Behind a submarine's spherical cabin stands a flight of three steps, and this part is its starboard side. Take the sphere's centre as datum, x aft and z up. The treads' tops lie at z = 276 (x 790 to 905), 526 (x 555 to 690) and 738 (x 385 to 548), and their half-widths at mid-depth are 318, 299 and 153 mm. A foot plate at z = 52 to 62 is 336 mm in half-width at x = 812. The part carries its share of a 1 kN person on any tread, stays clear of the 720 mm radius sphere and of the ring, 790 mm in outer radius, that the foot plate lies on, and reaches down to just above a deck that rises from z = −35 at x = 722 to −28 at x = 1,012. It lives in sea water and sun; six are needed a year.

A double-curved side would need a form for six pieces a year. One cylinder does the job if its axis is skewed: an inner radius of 830 mm passes through all three tread ends and the foot plate. So I cut a flat blank by laser and roll it once.

The sheet is 5 mm 5052, which rolls without cracking, welds to the treads and resists sea water. The aft edge is stepped, and stands 2 mm above each tread's top. The forward edge is hollowed to follow the sphere. Below the foot plate a tail runs down to the deck and closes the gap there.

The long curves between corners have radii of 600 to 700 mm. The edges of both faces are broken by 0.3 mm: hands and feet pass here, and paint thins on a sharp edge. That break runs only along the faces, and alone would leave the outline's eight outward corners as sharp points; those beside the treads could cut a hand or a shin. So each has a radius of 5 mm, cut with the blank.

CAD program (build123d, mm):

```python
"""Starboard cheek. The figures below are those of its mirror twin to port, with heights counted from 1340 under the sphere's centre.
The piece is built in its own frame: x along the roll's axis, y round the roll, z inward from the outer face at the lower aft corner."""

import math
from functools import cache
from build123d import *

def sin(a):
    return math.sin(math.radians(a))


def cos(a):
    return math.cos(math.radians(a))


EDGE_BREAK = 0.3  # on the edges of both faces, brushed
STEP_Z = (1618, 1868, 2080)
CHEEK_T = 5
CHEEK_R, CHEEK_CENTRE, CHEEK_AXIS = 830, (430, 400, 1460), (0.89, 0.36, 0.29)  # the port cheek's inner face
CHEEK_EDGE = [(1012, 1316), (972, 1460, 700), (910, STEP_Z[0]), (792, STEP_Z[0]), (760, 1745, 700), (694, STEP_Z[1]), (556, STEP_Z[1]), (552, STEP_Z[2]), (350, STEP_Z[2]),
              (312, 1945), (400, 1840, 600), (490, 1705, 650), (556, 1540, 650), (592, 1396), (722, 1396), (722, 1310)]  # seen from the side
CHEEK_OUTWARD, CHEEK_CORNER = (0, 2, 5, 7, 8, 9, 13, 15), 5  # which of these corners point outward, and their radius, for hands and shins


def frame(origin, z=(0, 0, 1), x=None):
    """A place: its origin, and where its z and x axes point."""
    return Location(Plane(origin, x_dir=x or ((0, 1, 0) if abs(z[0]) > 0.999 else (1, 0, 0)), z_dir=z))


def outline(*corners, plane=Plane.XY):
    """A sketch through corners (x, y), or (x, y, radius) where it is rounded."""
    with BuildSketch(plane) as sketch:
        with BuildLine():
            Polyline(*[c[:2] for c in corners], close=True)
        make_face()
        for c in corners:
            if len(c) > 2:
                fillet(sketch.vertices().sort_by_distance((c[0], c[1], 0))[0], c[2])
    return sketch.sketch


def break_edges(plate):
    """Chamfers all edges of a plate's two faces."""
    chamfer([edge for face in plate.faces().sort_by(SortBy.AREA)[-2:] for edge in face.edges()], EDGE_BREAK)


def curl(flat, radius, t):
    """Rolls a flat outline up about the x axis; what lies at y below 0 is left out."""
    mean, outer, box = radius + t / 2, radius + t, flat.bounding_box()
    sweep_by = math.degrees(box.max.Y / mean)
    spot = lambda x, a: Vector(x, outer * sin(a), outer * (1 - cos(a)))
    view = Plane(spot(0, sweep_by / 2), x_dir=(1, 0, 0), z_dir=(0, -sin(sweep_by / 2), cos(sweep_by / 2)))
    seen = lambda p: view.from_local_coords((p.X, outer * sin(math.degrees(p.Y / mean) - sweep_by / 2), -outer))
    rolled = flat.faces()[0] & Pos(0, 2000) * Face.make_rect(8000, 4000)
    rim = Wire([Edge.make_spline([seen(e @ (k / 8)) for k in range(9)]) for e in rolled.faces()[0].outer_wire().edges()])
    drum = Face.extrude(Edge.make_three_point_arc(*[spot(box.min.X - 20, a) for a in (-5, sweep_by / 2, sweep_by + 5)]), (box.size.X + 40, 0, 0))
    skin = (drum & Solid.extrude(Face(rim), view.z_dir * 2 * outer)).faces()[0]
    add(Solid.thicken(skin, t if skin.normal_at().dot(view.z_dir) > 0 else -t))


def on_cheek(x, z, radius=CHEEK_R):
    """The point of the port cheek's inner face that is seen at x, z from the side."""
    axis = Vector(CHEEK_AXIS).normalized()
    p, q = (Vector(x, 0, z) - Vector(CHEEK_CENTRE)).cross(axis), Vector(0, -1, 0).cross(axis)
    return Vector(x, (p.dot(q) - math.sqrt(p.dot(q) ** 2 - q.dot(q) * (p.dot(p) - radius**2))) / q.dot(q), z)


def cheek_frame(side):
    """A cheek's place: the line that its roll starts from, at its lower aft corner."""
    axis, start = Vector(CHEEK_AXIS).normalized(), on_cheek(*CHEEK_EDGE[0])
    inward = (Vector(CHEEK_CENTRE) - start) - axis * (Vector(CHEEK_CENTRE) - start).dot(axis)
    flip = lambda v: (v.X, -side * v.Y, v.Z)
    return frame(flip(start - inward.normalized() * CHEEK_T), flip(inward), flip(axis * side))


def flat_corners(side):
    """The blank's corners, before the outward ones are rounded."""
    local = [(Plane(cheek_frame(-1)).to_local_coords(on_cheek(x, z)), r) for x, z, *r in CHEEK_EDGE]
    return [(round(-side * p.X, 1), round(math.atan2(p.Y, CHEEK_R + CHEEK_T - p.Z) * (CHEEK_R + CHEEK_T / 2), 1), *r) for p, r in local]


def cheek_flat(side):
    return outline(*flat_corners(side))


def round_corners(corners):
    """Rounds the outward corners of the rolled sheet, and breaks the arcs' edges on both faces. The blank is cut with these arcs.
    Each is drawn 0.05 proud, so that it crosses the sheet's edges cleanly."""
    r, t, outer, slope = CHEEK_CORNER, CHEEK_T, CHEEK_R + CHEEK_T, EDGE_BREAK + 1
    section = Face(Wire.make_polygon([(r - slope, 0, -1), (r, 0, EDGE_BREAK), (r, 0, t - EDGE_BREAK), (r - slope, 0, t + 1), (3 * r, 0, t + 1), (3 * r, 0, -1)]))
    for k in CHEEK_OUTWARD:
        corner, before, after = [Vector(*corners[j % len(corners)][:2]) for j in (k, k - 1, k + 1)]
        u, v = (before - corner).normalized(), (after - corner).normalized()
        inward, turn = u + v, 180 - u.get_angle(v)
        middle = corner + inward * ((r - 0.05) / u.cross(v).length)
        start = math.degrees(math.atan2(-inward.Y, -inward.X)) - turn / 2
        place = Pos(middle.X, 0, outer) * Rot(math.degrees(middle.Y / (CHEEK_R + t / 2)), 0, 0) * Pos(0, 0, -outer) * Rot(0, 0, start)
        add(place * Solid.revolve(section, turn, Axis.Z), mode=Mode.SUBTRACT)


@cache
def make_starboard_cheek():
    flat = cheek_flat(1)
    with BuildPart() as panel:
        curl(flat, CHEEK_R, CHEEK_T)
        break_edges(panel)
        round_corners(flat_corners(1))
    return panel.part


result = make_starboard_cheek()
```
